A ring on the feed shaft of a drill press shows how far the drill still has to go to its depth stop. It needs a scale, read against a fixed pointer.

- Ring: 56 in diameter, with a recess at one edge 10.5 wide and 0.5 deep.
- Shaft: 80 mm of feed turns it through 321.7 degrees. The zero mark belongs at -141.7 degrees and the 80 mark at 180.
- Readings in millimetres, and also in eighths of an inch.
- The ring has one hole for a 2 mm drive rivet, at 205 degrees and mid-width of the recess. The scale must not lift or creep.
- Nothing may stand out beyond a radius of 31.
- Oily fingers, chips, workshop light.
- 5,000 a year.

One rivet has to hold a strip all the way round, so the strip becomes a closed hoop. Its two ends overlap at 205 degrees, in the 38 degrees that the marks leave free, and the rivet passes through both. The upper end is rolled to 25.5 mm instead of 27.5, which keeps it pressed down.

Aluminium 5052-H32, 0.5 thick and 10.5 wide, fills the recess flush. Apart from the lap it stays at the ring's own diameter.

Each millimetre of feed is 4.02 degrees, or 1.96 mm along the rim, wide enough to read. The lines are 0.3 wide: 2.4 long, and 4 at 5, 15 and so on to 75. Eighths of an inch start from the other edge, 3 long, so the two rows never touch.

On lines alone, nobody can tell 30 from 40 without counting them. So 0 to 80 are engraved at every tenth line, 2.5 high, and stand upright at the pointer, where the shaft lies level. Two figures are 3.1 wide and fit the 3.9 between the short lines and the eighths. A line 4 long would leave them only 2.3, so the tenth lines stay short and end at their figures.

The 2 of the inches would run into the 50 there, as their lines are only 1.6 mm apart along the rim. So 1, 2 and 3 stand among the eighths, which are 6.2 mm apart, each just above the line of its inch.

A laser engraves the lines and figures 0.3 deep and cuts the outline while the strip is flat. After rolling it is painted black, with the lines and figures kept bright.

The part in build123d (millimetres):

```python
"""Depth scale. The shaft's axis is z, and the strip's inner edge, beside the pointer, lies on z = 45. Millimetres along the inner edge, eighths of an inch along the outer. Its ends overlap, and one rivet through both closes it into a hoop."""

import math
from build123d import *

STROKE = 80
SCALE_T = 0.5
TICK_DEEP = 0.3
TICK_W = 0.3
FEED_MODULE = 1.5
FEED_TEETH = 19
FEED_R = FEED_MODULE * FEED_TEETH / 2
FEED_TURN = math.degrees(STROKE / FEED_R)
RING_D = 56
RING_FROM = 45
SCALE_W = 10.5
SCALE_RIVET_ANGLE = 205
RIVET_CLEAR = 2.2
SCALE_UNDER, SCALE_OVER, SCALE_MARGIN = 8, 11, 0.6  # the strip's ends reach 8 and 11 degrees past their rivet; the lines keep 0.6 mm from its edges
LAP_R, LAP_FLAT = 25.5, 1.6  # the upper end leaves the ring on a tangent, and is rolled a little tighter
LAP_CENTRE = Vector(RING_D / 2 - SCALE_T - LAP_R, -LAP_FLAT)
LAP_ANGLE = math.degrees(math.atan2(LAP_FLAT, LAP_CENTRE.X))
SCALE_ARC = (SCALE_RIVET_ANGLE + LAP_ANGLE, 360 - LAP_ANGLE + SCALE_UNDER)
DEPTH_TICKS = [(1, STROKE + 1, 1, 2.4), (1, STROKE // 5 + 1, 5, 4), (1, STROKE // 10 + 1, 10, 2.4), (-1, 26, 25.4 / 8, 3)]  # from the inner or the outer edge, how many, mm of feed apart, length; the tenth lines stay short, for their figures
DEPTH_FIGURES = [(range(0, STROKE + 1, 10), 1, 0, 4.95), (range(1, 4), 25.4, 1.8, 8.4)]  # the numbers, mm of feed to the unit, and where their middles lie: above their lines, and from the strip's inner edge
FIGURE_W, FIGURE_H, FIGURE_STEP = 1.3, 2.5, 1.8  # width and height over the strokes, and from one figure to the next
STROKES = {"a": (0, 1), "b": (1, 0.5), "c": (1, -0.5), "d": (0, -1), "e": (-1, -0.5), "f": (-1, 0.5), "g": (0, 0)}  # their middles, in half widths and half heights
FIGURES = ["abcdef", "bc", "abdeg", "abcdg", "bcfg", "acdfg", "acdefg", "abc", "abcdefg"]  # the strokes of 0 to 8
CUT = Mode.SUBTRACT
Z = Vector(0, 0, 1)


def polar(r, angle):
    return r * math.cos(math.radians(angle)), r * math.sin(math.radians(angle))


def tan(angle):
    return math.tan(math.radians(angle))


def outline(corners, plane=Plane.XY, grow=0):
    """A closed sketch through corners (u, v) or (u, v, radius), grown all round if asked."""
    points, ends = [Vector(c[0], c[1]) for c in corners], []
    for k, corner in enumerate(corners):
        p = points[k]
        a, b = (points[k - 1] - p).normalized(), (points[(k + 1) % len(points)] - p).normalized()
        if len(corner) == 2:
            ends.append((p, None, p))
        else:
            r, half = corner[2], math.acos(a.dot(b)) / 2
            ends.append((p + a * (r / math.tan(half)), p + (a + b).normalized() * (r / math.sin(half) - r), p + b * (r / math.tan(half))))
    with BuildSketch(plane) as sketch:
        with BuildLine():
            for (start, middle, end), following in zip(ends, ends[1:] + ends[:1]):
                if middle is not None:
                    ThreePointArc(start, middle, end)
                if (following[0] - end).length > 1e-5:
                    Line(end, following[0])
        make_face()
        if grow:
            offset(amount=grow, kind=Kind.INTERSECTION)
    return sketch.sketch


def oblong(u0, u1, v0, v1, r=0):
    return [(u, v, r) if r else (u, v) for u, v in ((u0, v0), (u1, v0), (u1, v1), (u0, v1))]


def prism(corners, plane, length, taper=0, mode=Mode.ADD, grow=0, both=False):
    """Extrudes an outline along its plane's normal, or against it if the length is negative."""
    return extrude(outline(corners, plane, grow), abs(length), dir=plane.z_dir * math.copysign(1, length), taper=taper, both=both, mode=mode)


def turned(profile, at=(0, 0, 0), way=Z, mode=Mode.ADD):
    """Revolves a profile of (r, z) or (r, z, radius) about an axis."""
    frame = Plane(origin=at, z_dir=way)
    return revolve(outline(profile, Plane(frame.origin, frame.x_dir, -frame.y_dir)), Axis(at, way), mode=mode)


def boss(at, way, d, length, taper=0, mode=Mode.ADD):
    turned([(0, 0), (d / 2, 0), (d / 2 - length * tan(taper), length), (0, length)], at, way, mode)


def bore(at, way, d, depth):
    boss(at, way, d, depth, mode=CUT)


def band(r, thickness, z, width, start, sweep_angle):
    """A strip rolled to the inner radius r about z."""
    revolve(outline(oblong(r, r + thickness, z, z + width), Plane.XZ.rotated((0, 0, start))), Axis.Z, sweep_angle)


def depth_ticks():
    """The length of each tick, by its edge and its angle."""
    return {(side, round(180 + (k * step / STROKE - 1) * FEED_TURN, 2)): length for side, count, step, length in DEPTH_TICKS for k in range(count)}


def engrave(number, angle, radius, z):
    """Cuts a number into the rim, upright as it is read at the pointer, where the shaft lies level."""
    digits, plane = str(number), Plane(origin=(*polar(radius - TICK_DEEP, angle), z), x_dir=Z, z_dir=(*polar(1, angle), 0))
    with BuildSketch(plane) as figures:
        for k, digit in enumerate(digits):
            for u, v in [STROKES[name] for name in FIGURES[int(digit)]]:
                with Locations(((k - (len(digits) - 1) / 2) * FIGURE_STEP + u * (FIGURE_W - TICK_W) / 2, v * (FIGURE_H - TICK_W) / 2)):
                    Rectangle(*((TICK_W, (FIGURE_H + TICK_W) / 2) if u else (FIGURE_W, TICK_W)))
    extrude(figures.sketch, 2 * TICK_DEEP, dir=plane.z_dir, mode=CUT)


r, start, middle = RING_D / 2, SCALE_ARC[0], RING_FROM + SCALE_W / 2
surface = lambda angle: max(r, LAP_R + SCALE_T + polar(LAP_CENTRE.length, angle - SCALE_RIVET_ANGLE)[0]) if angle < start - 360 else r  # only the lap, which bears the first lines, stands higher than the ring
with BuildPart() as lap:
    band(LAP_R, SCALE_T, RING_FROM, SCALE_W, SCALE_RIVET_ANGLE - SCALE_OVER, LAP_ANGLE + SCALE_OVER)
with BuildPart() as scale:
    band(r - SCALE_T, SCALE_T, RING_FROM, SCALE_W, *SCALE_ARC)
    prism(oblong(r - SCALE_T, r, -LAP_FLAT, 0), Plane.XY.offset(RING_FROM).rotated((0, 0, start)), SCALE_W)
    with Locations(LAP_CENTRE.rotate(Axis.Z, start)):
        add(lap.part)
    for length, side in sorted({(length, side) for (side, _), length in depth_ticks().items()}):
        z = middle - side * (SCALE_W / 2 - SCALE_MARGIN - length / 2)
        with Locations(*[Rot(0, 0, angle) * Pos(surface(angle), 0, z) for (_, angle), each in depth_ticks().items() if each == length]):
            Box(2 * TICK_DEEP, TICK_W, length, mode=CUT)
    for numbers, unit, rise, z in DEPTH_FIGURES:
        for number in numbers:
            angle = 180 + (number * unit / STROKE - 1) * FEED_TURN - math.degrees(rise / r)
            engrave(number, angle, surface(angle), RING_FROM + z)
    bore((0, 0, middle), (*polar(1, SCALE_RIVET_ANGLE), 0), RIVET_CLEAR, RING_D)

result = scale.part
```
